The brush deck of a floor scrubber is towed and lifted by parallel links. This part joins the deck to the two links on one side. Datum: the upper pivot.

- The second pivot is 40 mm straight below the first. Both links run on 10 mm shoulder screws with M8 threads, on the outboard face, lead forward to the frame, and swing up and down.
- The deck's flat steel top is 64.4 mm below the datum.
- Inboard, a swinging ring of 90 mm radius turns about the deck's centre, which lies 119.5 mm inboard of this part's mid-plane and 7 mm behind the datum.
- If the brush snags at floor level under full drive, the lower link pulls with 1,230 N and the upper one pushes with 880 N the other way.
- A blow on the deck's rim from the machine's right shifts the deck sideways, until a buffer on the deck meets the frame after 1.5 mm.
- Spray and detergent.
- Two per machine, 600 a year.

The forces of a snag lie in the plane in which the links swing, so a flat plate standing in that plane is the natural shape. Sideways it is weak, and against a blow on the rim it relies on the deck's buffer. I laser-cut it from 5 mm S235, weld it to the deck and coat both together.

The upper link's 880 N acts 40 mm above the lower hole, which makes 35 N m there. The plate is 52 mm wide at that height, so even with the hole it sees only 16 MPa. It tapers from 64 mm at the deck, for a long weld, to 26 mm at the top, where a 10 mm corner radius keeps the end compact.

The two holes are 8.4 mm. They pass the M8 threads but not the 10 mm shoulders, which seat on the face so that the links stay free to turn. The inner face stays 27 mm clear of the swinging ring.

The part in CadQuery (millimetres):

```python
"""Deck bracket."""

import math
import cadquery as cq


def polar(r, degrees):
    return r * math.cos(math.radians(degrees)), r * math.sin(math.radians(degrees))


PLATE = 5
DECK_Z = 76
LINK = 180
LINK_GAP = 40
PIN_HOLE = 8.4
PIVOT_Y = 415
PIVOT_Z = 190
DECK_DROOP = 16
DECK_PIVOT = (PIVOT_Y + polar(LINK, -DECK_DROOP)[0], PIVOT_Z + polar(LINK, -DECK_DROOP)[1])

foot = DECK_Z - DECK_PIVOT[1]

result = (
    cq.Workplane("YZ")
    .polyline([(32, foot), (13, 13), (-13, 13), (-32, foot)])
    .close()
    .extrude(PLATE / 2, both=True)
    .edges("|X and >Z")
    .fillet(10)
    .copyWorkplane(cq.Workplane("YZ", origin=(PLATE / 2, 0, 0)))
    .pushPoints([(0, 0), (0, -LINK_GAP)])
    .hole(PIN_HOLE)
)
```
